Each leg of a walking robot ends in this link, which carries the knee servo and stands on the floor about 115 mm below the knee axis. The servo's case is 40.5 x 20 mm with the shaft 10 mm from one end, its flange has four M3 holes at 48 x 10 mm, the rib on the flange is trimmed off before fitting, and the link may be bolted to either face of the flange; a lead leaves the case at the end near the shaft. While walking, the floor pushes up on the foot with 14 N as much as 30 mm inward of the knee, which makes 0.42 N m there, on dry indoor floors; 300 a year.

A flat blade does the whole job: PLA, 5 mm thick, printed flat so that the layers run from knee to foot. Being flat, it can be bolted to either face of the flange.

The servo lies along the blade, shaft end up, in a notch with 0.3 mm of play. The notch is open on the inner edge, with a flared mouth, so the servo slides in sideways with its lead attached. Two M3 holes lie above the notch and two below.

The notch leaves a strip along the outer edge, and this is the weak place. It is about 10 mm wide at the notch's upper corner. Its middle lies about 18 mm outward of the knee, so the floor's 14 N acts on it at 30 + 18 = 48 mm, which makes 0.67 N m. Even if that section took the whole of it, it would see 670 / (5 x 10² / 6) = 8 MPa, against roughly 45 for PLA along its layers.

Below the notch the blade tapers to a round foot of 4.7 mm radius, centred 110 mm from the knee. The two sharp corners are rounded to 0.6 mm.

CAD program (FreeCAD, mm):

```python
"""Tibia. The knee at the origin, the foot toward -y, the outer edge toward +x."""

import FreeCAD as App
import Part
from FreeCAD import Vector
from math import cos, radians, sin

M3_CLEAR = 3.3
FIT = 0.3  # a side, round a bought part in a printed opening
LEAD_IN = 0.5
POINT_R = 0.6  # a nozzle prints no sharp point
SERVO_L = 40.5
SERVO_W = 20
SERVO_NOSE = 10
SERVO_MID = SERVO_NOSE - SERVO_L / 2
FLANGE_PITCH = (48, 10)
SERVO_HOLES = [(j * FLANGE_PITCH[1] / 2, SERVO_MID + i * FLANGE_PITCH[0] / 2) for i in (1, -1) for j in (1, -1)]
TIBIA_L, TIBIA_T, FOOT_R = 110, 5, 4.7  # knee to the centre of the foot
TIBIA_BROW = 20.3
TIBIA_PEAK = Vector(16, 31.5, 0)
TIBIA_SHOULDER = Vector(28.3, 4.5, 0)
TIBIA_SPUR = Vector(-12.8, -40, 0)
TIBIA_ANKLE = Vector(-3.3, -92, 0)
TIBIA_BOWS = [Vector(4, 22.7, 0), Vector(19.6, 15.5, 0), Vector(21.3, -55, 0), Vector(-5.5, -65, 0)]


def polar(radius, angle):
    return Vector(radius * cos(radians(angle)), radius * sin(radians(angle)), 0)


def servo_seat():
    """Solids of the opening and the bolt holes for a servo; the opening runs out to the -x side."""
    side = SERVO_W / 2 + FIT
    top = SERVO_NOSE + FIT
    bottom = SERVO_NOSE - SERVO_L - FIT
    outline = [
        (side, bottom),
        (side, top),
        (-side + LEAD_IN, top),
        (-side, top + LEAD_IN),
        (-SERVO_W, top + LEAD_IN),
        (-SERVO_W, bottom - LEAD_IN),
        (-side, bottom - LEAD_IN),
        (-side + LEAD_IN, bottom),
        (side, bottom),
    ]
    opening = Part.Face(Part.makePolygon([Vector(x, y, -TIBIA_T) for x, y in outline]))
    holes = [Part.makeCylinder(M3_CLEAR / 2, 2 * TIBIA_T, Vector(x, y, -TIBIA_T)) for x, y in SERVO_HOLES]
    return [opening.extrude(Vector(0, 0, 2 * TIBIA_T))] + holes


def round_corner(before, after, radius):
    """Start, middle and end of the arc that rounds the corner between two edges of a clockwise outline."""
    corner = before.valueAt(before.LastParameter)
    near, far = before.LastParameter, before.FirstParameter
    for _ in range(50):
        u = (near + far) / 2
        start = before.valueAt(u)
        along = before.tangentAt(u)
        centre = start + Vector(along.y, -along.x, 0) * radius
        gap, points, _info = Part.Vertex(centre).distToShape(after)
        if gap < radius:
            near = u
        else:
            far = u
    end = points[0][1]
    middle = centre + (corner - centre).normalize() * radius
    return start, middle, end


inner = -SERVO_W / 2 - FIT
brow = Vector(inner, TIBIA_BROW, 0)
heel = Vector(inner, SERVO_NOSE - SERVO_L - FIT, 0)
foot = [Vector(0, -TIBIA_L, 0) + polar(FOOT_R, angle) for angle in (-20, -90, 175)]

calf = Part.BSplineCurve()
calf.interpolate([foot[2], TIBIA_ANKLE, TIBIA_BOWS[3], TIBIA_SPUR])

peak = round_corner(
    Part.Arc(brow, TIBIA_BOWS[0], TIBIA_PEAK).toShape(),
    Part.Arc(TIBIA_PEAK, TIBIA_BOWS[1], TIBIA_SHOULDER).toShape(),
    POINT_R,
)
spur = round_corner(calf.toShape(), Part.LineSegment(TIBIA_SPUR, heel).toShape(), POINT_R)

blade = Part.Face(Part.Wire([
    Part.Arc(brow, TIBIA_BOWS[0], peak[0]).toShape(),
    Part.Arc(*peak).toShape(),
    Part.Arc(peak[2], TIBIA_BOWS[1], TIBIA_SHOULDER).toShape(),
    Part.Arc(TIBIA_SHOULDER, TIBIA_BOWS[2], foot[0]).toShape(),
    Part.Arc(*foot).toShape(),
    calf.toShape(calf.FirstParameter, calf.parameter(spur[0])),
    Part.Arc(*spur).toShape(),
    Part.LineSegment(spur[2], heel).toShape(),
    Part.LineSegment(heel, brow).toShape(),
]))

tibia = blade.extrude(Vector(0, 0, TIBIA_T / 2)).fuse(blade.extrude(Vector(0, 0, -TIBIA_T / 2)))
tibia = tibia.cut(servo_seat()).removeSplitter()

result = tibia
Part.show(result)
```
